A small crawler's steering knuckle swings 35 degrees each way inside a C-shaped aluminium carrier, and something must carry that motion at the top and bottom pivots. Heights are from the wheel's axis. The knuckle ends in a flat face with an M3 thread at 13.5 mm; the carrier's arm runs from 13.7 to 18 mm and has a 4.5 mm hole. An M3 x 10 button-head screw, with a head 5.7 mm across, enters from outside and must stay tight while the knuckle turns. Each pivot takes about 50 N sideways, in wet grit, and has to be cheap to replace. The fleet uses 1,600 a year.

The screw can stay tight only if it clamps something that turns with the knuckle. So the bush is slightly longer than the carrier's arm is thick: it stands on the knuckle at 13.5 mm and takes the screw head at 18.7 mm. The carrier is left free between them.

It is turned from half-hard C360 brass, which runs against the aluminium hole. At about 130 HB the brass is harder than the carrier's 6061-T6, at about 95 HB, so in grit a bare hole would wear first, and a new bush would not take up the play. The carrier must therefore be hard anodised, 25 µm thick, with its hole at 4.5 mm after coating. That coat is much harder than brass, so the cheap bush then wears in the carrier's place. The sleeve is 4.45 mm across, giving 0.05 mm of play. Over the arm's 4.3 mm, 50 N makes 50 / (4.45 × 4.3) = 2.6 MPa, a light pressure.

A flange 6.5 mm across and 0.6 mm thick spreads the screw head's load and keeps the knuckle from moving up or down. It clears the carrier by 0.1 mm. The small end is chamfered to enter the hole.

The model, in build123d:

```python
"""Kingpin bush."""

from build123d import *

CLEAR = {1.6: 1.8, 2: 2.2, 2.5: 2.7, 3: 3.2, 4: 4.2}
CARRIER_H = 18
BUSH_D = 4.5
BUSH_FLANGE = 0.6
KNUCKLE_H = 13.5


def outline(plane, points):
    """A flat face through corners (u, v) or (u, v, radius)."""
    if sum(a[0] * b[1] - a[1] * b[0] for a, b in zip(points, points[1:] + points[:1])) < 0:
        points = points[::-1]
    with BuildSketch() as face:
        Polygon(*[p[:2] for p in points], align=None)
        for u, v, radius in (p for p in points if len(p) > 2):
            fillet(face.vertices().sort_by_distance((u, v, 0))[0], radius)
    return plane * face.sketch


def turn(profile, at=Location(), mode=Mode.ADD):
    """Revolves (radius, z) corners about the z of a place."""
    plane = Plane(at)
    revolve(outline(Plane(at * Location(Plane.XZ)), profile), Axis(plane.origin, plane.z_dir), mode=mode)


top, r = CARRIER_H + 0.1, BUSH_D / 2 - 0.025
with BuildPart() as bush:
    turn([(CLEAR[3] / 2 - 0.05, KNUCKLE_H), (r - 0.2, KNUCKLE_H), (r, KNUCKLE_H + 0.2), (r, top), (3.25, top), (3.25, top + BUSH_FLANGE), (CLEAR[3] / 2 - 0.05, top + BUSH_FLANGE)])

result = bush.part
```
